- The plate that joins a lap belt's webbing to its buckle.
- Load: 7.5 kN, in line.
- Datum: the face of the buckle's tooth that holds the plate. "In" is deeper into the buckle.
- Tooth: 12.5 mm wide, 2.5 mm thick. It drops in from above on an arc, starting about 2 mm nearer the mouth.
- Passage: 22.8 mm wide and 3.4 mm high up to 12 mm before the datum, opening to 31 x 8.7 mm at the mouth, 25 mm before it.
- A sprung ejector meets the plate's end 7.9 mm in. The tooth rides on the ejector, level with the plate's top, and must pass over onto the plate.
- Webbing: 47 x 1.15 mm, looped through. A moulded grip covers the outer end and lines the webbing's opening.
- Must work either way up. Handled daily, outdoors.
- Quantity: 50,000 a year.

Everything is flat, so I blank it from 3 mm sheet, which leaves 0.4 mm in the passage. The blade is 22 mm wide, and the tooth's window 14.5 mm. That leaves two webs of 3.75 mm: 7,500 / (2 x 3.75 x 3) = 333 MPa. Ahead of the window stand 7.8 mm of steel; as a bar across the window, its front edge thinned to 1.8 mm by the bevels, it sees up to about 580 MPa. Hence 42CrMo4, hardened, then bright plated against weather and wear, and baked at about 200 °C within hours of plating, lest hydrogen crack it under load.

The window is 7.5 mm long, since the tooth swings in on an arc.

The outer end widens for the webbing. Its slot is 49.6 mm long and 4 mm wide in the middle. The bar behind it is 14.5 mm deep there: about 465 MPa, if its ends gave no help. The slot's ends widen to take larger corner radii, since the stress gathers there; a pull test must confirm them.

The nose is ground to a 20 degree bevel, 0.6 mm deep, to take over the tooth. It is on both faces, so either side may be up.

The part in CadQuery (millimetres):

```python
"""Tongue. x = 0 lies 60.6 mm outside the brief's datum, and "in" is toward -x; z = 0 is the plate's middle."""

from math import cos, radians, tan
import cadquery as cq

TONGUE_T, BLADE_Y, TONGUE_TIP, TIP_BEVEL, TIP_ANGLE = 3, 11, -68.5, 0.6, 20
TONGUE_PLAN = [(TONGUE_TIP, BLADE_Y, 4), (-46, BLADE_Y, 6), (-34.6, 13.2, 3), (-34.2, 18, 6), (-29.2, 34.5, 2), (-22, 32.5, 12), (-4, 32.5, 6)]
TONGUE_SLOT = [(-22.5, 24.8, 3), (-14, 24.8, 2.5), (-18.5, 16, 8)]  # its ends widen to ease the stress
BUCKLE_X = -32
LATCH_T = 2.5
LATCH_R = 4
PIVOT_Z = 6.75
TOOTH_X = -32.6
TOOTH_W = 12.5
TOOTH_LEAN = 6
WINDOW_L = 7.5


def mirrored(half):
    """The corners of an outline that is symmetric about its first axis."""
    return [*half, *((u, -v, r) for u, v, r in reversed(half))]


def oblong(u0, u1, v0, v1, radius):
    return [(u0, v0, radius), (u0, v1, radius), (u1, v1, radius), (u1, v0, radius)]


def plate(corners):
    """A plate of the tongue's thickness, each corner rounded to its own radius."""
    body = (
        cq.Workplane("XY", origin=(0, 0, -TONGUE_T / 2))
        .polyline([(u, v) for u, v, _ in corners])
        .close()
        .extrude(TONGUE_T)
    )
    for u, v, radius in corners:
        body = body.edges(cq.selectors.NearestToPointSelector((u, v, 0))).fillet(radius)
    return body


def across(points, half_width=70):
    """Extrudes a side view to both sides of the belt's middle."""
    return cq.Workplane("XZ").polyline(points).close().extrude(half_width, both=True)


LATCH_BEND = LATCH_R + LATCH_T / 2
TOOTH_ROOT = PIVOT_Z - LATCH_BEND


def tooth_face(z, side):
    """The x, measured from BUCKLE_X, of the latch tooth's front (1) or rear (-1) face at height z; its tip leans toward the mouth."""
    return TOOTH_X + (LATCH_BEND + side * LATCH_T / 2) / cos(radians(TOOTH_LEAN)) + (TOOTH_ROOT - z) * tan(radians(TOOTH_LEAN))


CATCH_X = BUCKLE_X + tooth_face(TONGUE_T / 2, -1) - 0.1
TONGUE_WINDOW = oblong(CATCH_X, CATCH_X + WINDOW_L, -TOOTH_W / 2 - 1, TOOTH_W / 2 + 1, 0.8)

tongue = (
    plate(mirrored(TONGUE_PLAN))
    .cut(plate(mirrored(TONGUE_SLOT)))
    .cut(plate(TONGUE_WINDOW))
)
for side in (1, -1):  # its nose is bevelled on both faces
    z = side * TONGUE_T / 2
    tongue = tongue.cut(
        across([(TONGUE_TIP, z - side * TIP_BEVEL), (TONGUE_TIP, z), (TONGUE_TIP + TIP_BEVEL / tan(radians(TIP_ANGLE)), z)])
    )

result = tongue
```
